This is the top cover of a small camera drone. It closes the deck over the electronics, shades the camera and carries the power button. Datum: deck centre, on its top face; nose toward -y, z up.

- The deck is flat under the canopy's rim and runs from y = -40.7 to 42.4. Its half width is 10.4 mm at the front end, 15.9 at -20, 17.8 from 5 to 18, and 15.7 at the rear end. Inside the rim, a bar 1.6 mm high crosses it at y = -39.1 and a rib 2.5 mm high at y = 27.2.
- Behind the deck lies the top of the battery door, at least 0.2 mm lower. The door swings back and down.
- The deck has 2 mm holes at (0, -29.3) and (±10, 30) for fixing from below.
- The camera looks out from y = -45.2, z = -7.6.
- A button cap, 9.7 mm across with an 11.7 mm flange, moves along z at the centre. Its face is at z = 12.4, and its flange must stop at z = 10.7.
- The switch board, 11 x 21 mm, has its upper face at z = 7.6 and 1.6 mm holes at (0, ±8). A fork on the cap, 3.5 mm wide inside, straddles the fixing at (0, -8).
- A press takes 3.5 N.
- 50,000 a year, flown outdoors.

The canopy has to hold the button and its switch in line, so both locate in this one piece. I mould it in ABS with a 1 mm wall, domed to 12.5 mm above the deck.

A ring inside the crown ends at z = 10.7 and stops the cap's flange. The hole through it leaves about 0.2 mm round the cap. Two 3 mm bosses hang down to the switch board. A press pushes the board away from them, so each screw holds about 1.75 N. The cap's fork runs on one of these bosses, which stops it turning.

Three 3.6 mm bosses reach the deck for the screws from below, so no screw shows on top. The front edge is an arc that reaches y = -45.4, just ahead of the lens. A cross rib behind it shuts the overhang off from the inside. All bosses and ribs run along z, so the mould needs no slides.

The model, in FreeCAD:

```python
"""Canopy. The brief's datum, the deck's top face, is at z = 44.5 here."""

import math
import FreeCAD as App
import Part
from FreeCAD import Vector

DECK = 44.5  # where the canopy sits
WALL = 1
DRAFT = 1
SIDES = (1, -1)
NOSE = -41
TAIL = 42.5
CANOPY = [(-47, 8.6, 45.6, 4), (-42, 10.4, 48.2, 3.6), (-31, 13.6, 52.4, 3), (-20, 15.8, 55.2, 2.8), (0, 17.5, 57, 2.8),
          (18, 17.7, 55.2, 3), (34, 16.7, 50.8, 3.2), (48, 15, 45.8, 3.6)]
VISOR, VISOR_SWEEP = -45.4, 11  # its ends are arcs, swept back so far at 20 from the middle
CANOPY_END, END_SWEEP = 46.5, 7.5
CANOPY_SCREWS = [(0, -29.3), (10, 30), (-10, 30)]
BUTTON_D = 9.7
BUTTON_TOP = 56.9
BUTTON_SEAT = 55.2
BUTTON_BOARD_TOP = 52.1
BUTTON_SCREWS = [(0, 8), (0, -8)]
LARGE_PILOT = 1.35
LARGE_BOSS = 3.6
SMALL_PILOT = 1.1
SMALL_BOSS = 3


def tan(degrees):
    return math.tan(math.radians(degrees))


def post(at, root, tip, d, draft=DRAFT):
    """A round boss or core pin from its root to its tip, d across at the tip."""
    height = abs(tip - root)
    start, way = Vector(*at, root), Vector(0, 0, math.copysign(1, tip - root))
    if not draft:
        return Part.makeCylinder(d / 2, height, start, way)
    return Part.makeCone(d / 2 + height * tan(draft), d / 2, height, start, way)


def rib(at, size, root, tip, draft=DRAFT):
    """A rib of that size at its tip."""
    outlines = []
    for z, grow in ((root, abs(tip - root) * tan(draft)), (tip, 0)):
        x, y = size[0] / 2 + grow, size[1] / 2 + grow
        corners = [(-x, -y), (x, -y), (x, y), (-x, y), (-x, -y)]
        outlines.append(Part.makePolygon([Vector(at[0] + u, at[1] + v, z) for u, v in corners]))
    return Part.makeLoft(outlines, True, True)


def spline(points, ways):
    """A smooth cubic through the points, one unit of parameter apart, with the given end derivatives."""
    last = len(points) - 1
    poles = [points[0], points[0] + ways[0] * (1 / 3), *points[1:-1], points[-1] - ways[1] * (1 / 3), points[-1]]
    for _ in range(60):  # settles the inner poles
        for i in range(2, last + 1):
            a = 1 / 4 if i == 2 else 1 / 6
            c = 1 / 4 if i == last else 1 / 6
            poles[i] = (points[i - 1] - poles[i - 1] * a - poles[i + 1] * c) * (1 / (1 - a - c))
    curve = Part.BSplineCurve()
    curve.buildFromPolesMultsKnots(poles, [4] + [1] * (last - 1) + [4], [float(k) for k in range(last + 1)], False, 3)
    return curve.toShape()


def arch(y, half, base, crown, fullness):
    """A section across y: flat at base, rounded toward crown, with draft where it leaves the base."""
    high = crown - base
    lean = abs(high) * tan(2 * DRAFT)
    turns = [k * math.pi / 400 for k in range(401)]
    rise = [abs(math.sin(t)) ** (2 / fullness) if 0 < k < 400 else 0 for k, t in enumerate(turns)]
    fine = [Vector(-(half - lean * r) * math.copysign(abs(math.cos(t)) ** (2 / fullness), math.cos(t)), y, base + high * r)
            for t, r in zip(turns, rise)]
    run = [0]
    for a, b in zip(fine, fine[1:]):
        run.append(run[-1] + (b - a).Length)
    points = [fine[0]]
    for k in range(1, 12):
        s = run[-1] * k / 12
        i = sum(r <= s for r in run) - 1
        points.append(fine[i] + (fine[i + 1] - fine[i]) * ((s - run[i]) / (run[i + 1] - run[i])))
    points.append(fine[-1])
    ways = [Vector(lean, 0, way * high) * (run[-1] / 12 / math.hypot(lean, high)) for way in SIDES]
    return Part.Wire([spline(points, ways), Part.makeLine(Vector(half, y, base), Vector(-half, y, base))])


def between(rows, x):
    """The row at x, on curves that pass through the given rows and never overshoot them."""
    steps = [b[0] - a[0] for a, b in zip(rows, rows[1:])]
    rates = [[(v - u) / h for u, v in zip(a, b)] for a, b, h in zip(rows, rows[1:], steps)]
    slopes = [rates[0], *([2 * p * q / (p + q) if p * q > 0 else 0 for p, q in zip(a, b)] for a, b in zip(rates, rates[1:])), rates[-1]]
    k = max(min(sum(r[0] <= x for r in rows), len(steps)) - 1, 0)
    t, h = (x - rows[k][0]) / steps[k], steps[k]
    return [(1 + 2 * t) * (1 - t) ** 2 * a + t * (1 - t) ** 2 * h * p + t * t * (3 - 2 * t) * b + t * t * (t - 1) * h * q
            for a, b, p, q in zip(rows[k], rows[k + 1], slopes[k], slopes[k + 1])]


def even(rows, count):
    return [between(rows, rows[0][0] + k * (rows[-1][0] - rows[0][0]) / (count - 1)) for k in range(count)]


def body(rows, base, inset, count=11):
    """A smooth half body through rows of y, half width, crown and fullness, less inset all round. It reaches a little past its base."""
    rows, sections = even(rows, count), []
    for k, (y, half, crown, fullness) in enumerate(rows):
        a, b = rows[max(k - 1, 0)], rows[min(k + 1, count - 1)]
        across, up = (inset * math.hypot(1, (b[i] - a[i]) / (b[0] - a[0])) for i in (1, 2))
        sections.append(arch(y, half - across, base - (0.3 + inset * 1.2), crown - up, fullness))
    return Part.makeLoft(sections, True, False, False, 8)


def canopy_body(inset):
    root = DECK - inset / 2
    height = BUTTON_TOP + 2 - root
    front_r = (20 ** 2 + VISOR_SWEEP ** 2) / (2 * VISOR_SWEEP)
    rear_r = (20 ** 2 + END_SWEEP ** 2) / (2 * END_SWEEP)
    front_y = VISOR + inset + front_r
    rear_y = CANOPY_END - inset - rear_r
    front = Part.makeCone(front_r, front_r - height * tan(3), height, Vector(0, front_y, root))
    rear = Part.makeCone(rear_r, rear_r - height * tan(3), height, Vector(0, rear_y, root))
    middle = Part.makeBox(40, rear_y - front_y, height, Vector(-20, front_y, root))
    plan = middle.fuse([front, rear]).removeSplitter()
    part = body(CANOPY, DECK, inset, 13).common(plan)
    if not inset:
        edges = [e for e in part.Edges if abs(e.CenterOfMass.y) > TAIL and e.BoundBox.ZMax > DECK + 1]
        part = part.makeFillet(0.9, edges)
    return part


def make_canopy():
    room = canopy_body(WALL).cut(
        [post(at, BUTTON_TOP, DECK - 2, LARGE_BOSS) for at in CANOPY_SCREWS]
        + [rib((0, NOSE - 0.4), (30, WALL), BUTTON_TOP, DECK - 1)]  # shuts the visor off
        + [post((0, 0), BUTTON_TOP, BUTTON_SEAT, BUTTON_D + 2.6, 3)]
        + [post(at, BUTTON_TOP, BUTTON_BOARD_TOP, SMALL_BOSS) for at in BUTTON_SCREWS]
        + [rib((0, s * (BUTTON_D / 2 + 1.8)), (1.2, 1.4), BUTTON_TOP, BUTTON_SEAT + 0.1) for s in SIDES])
    part = canopy_body(0).cut(room)
    part = part.cut(
        [post(at, DECK - 1, between(CANOPY, at[1])[2] - 1.5 - abs(at[0]) / 10, LARGE_PILOT - 0.08, 0.55) for at in CANOPY_SCREWS]
        + [post(at, BUTTON_BOARD_TOP - 1, BUTTON_BOARD_TOP + 3.8, SMALL_PILOT, 0) for at in BUTTON_SCREWS])
    part = part.cut(post((0, 0), BUTTON_TOP + 1, BUTTON_SEAT - 1, BUTTON_D + 0.4))
    return part.removeSplitter()


result = make_canopy()
Part.show(result)
```
